One of three rollers that grip a coil moves straight while the other two swing. This part carries it, and two links tie it to the swinging arms. Datum: the link pin's axis and the part's underside.

The roller's bush, 8.03 across, is pressed in upright 109 behind the pin, in 12 of height. The guide is an aluminium channel 12.1 wide and 12.1 high, from 29 to 104 behind the pin; plating and anodising will take up about half the play. Travel is 11 forward and 6.4 back.

Both links turn on one 4 mm shoulder screw. They are 10 wide and 2.5 thick, lying from 3.4 to 5.9 and from 6.1 to 8.6 up. They leave to left and right, sloping rearward by 17 to 32 degrees. The roller presses on the coil with about 25 N. Greased monthly; 150 a year.

The channel asks for a straight bar 12 × 12, so that is the body, with round ends about the pin and the roller. Mild steel is stiff enough for 25 N, and chrome plating gives it a hard face to run on the anodised aluminium.

Both links share one screw, so the front end is a fork, milled through from the side. Its gap runs from 3.3 to 8.7 up: two links, with 0.1 spare above and below. At 32 degrees a link's rear edge crosses the bar's flank 9.6 behind the pin, and the gap keeps its full height to 11. The pin hole is reamed to 4.

The bush's hole is 8, for a 0.03 press. Under the fork the lower lip, 3.3 thick, runs on 20 mm to the front and ends in a 4 mm hole.

CAD program (OpenSCAD, mm):

```openscad
// Slide. The origin is midway between the arms' pivots, on the part's underside;
// y, called v in some names, runs rearward, and the link pin stands at y = -54.1.

$fn = 96;

BAR = 12;
PIVOT_X = 50.5;
ARM_ANGLE = 20;
ARM_NOSE = 90.5;
ARM_LINK = 31;
BUSH_SEAT = 8;
LINK_L = 66;
LINK_T = 2.5;
LINK_Z = [3.4, 6.1];
LINK_PLAY = 0.1;
LINK_EYE = 4;  // reamed
SLIDE_TAIL = 20;
SLIDE_TAIL_HOLE = 4;
SIDE_ROLLER_D = 15;
FRONT_ROLLER_D = 18;
COIL_D = 27;
eps = 0.01;

// x and v of a place on the right arm's centre line
function arm_point(along) =
    [PIVOT_X + along * cos(90 + ARM_ANGLE), along * sin(90 + ARM_ANGLE)];

link_end = arm_point(-ARM_LINK);
pin = link_end[1] - sqrt(pow(LINK_L, 2) - pow(link_end[0], 2));
tail = pin - SLIDE_TAIL;

nose = arm_point(ARM_NOSE);
COIL_V = nose[1] - sqrt(pow((COIL_D + SIDE_ROLLER_D) / 2, 2) - pow(nose[0], 2));
FRONT_ROLLER_V = COIL_V - (COIL_D + FRONT_ROLLER_D) / 2;

// The fork's slot runs out past the end of the tail
FORK_Y = [tail - BAR, pin + 11];
FORK_Z = [LINK_Z[0] - LINK_PLAY, LINK_Z[1] + LINK_T + LINK_PLAY];
fork_mid = (FORK_Z[0] + FORK_Z[1]) / 2;

module bore(d, y) {
    translate([0, y, -eps])
        cylinder(d = d, h = BAR + 2 * eps);
}

// A bar with round ends about a and b.
module strap(a, b, width, height) {
    linear_extrude(height)
        hull()
            for (p = [a, b])
                translate(p) circle(d = width);
}

// A slot with round ends at ys, milled along x.
module side_slot(xs, ys, z, width) {
    translate([xs[0], 0, 0])
        rotate([90, 0, 90])
            strap([ys[0], z], [ys[1], z], width, xs[1] - xs[0]);
}

difference() {
    union() {
        strap([0, pin], [0, FRONT_ROLLER_V], BAR, BAR);
        // the slot mills the tail down to the fork's floor
        strap([0, tail], [0, pin], BAR, fork_mid);
    }
    side_slot([-BAR, BAR], FORK_Y, fork_mid, FORK_Z[1] - FORK_Z[0]);
    bore(LINK_EYE, pin);
    bore(SLIDE_TAIL_HOLE, tail);
    bore(BUSH_SEAT, FRONT_ROLLER_V);
}
```
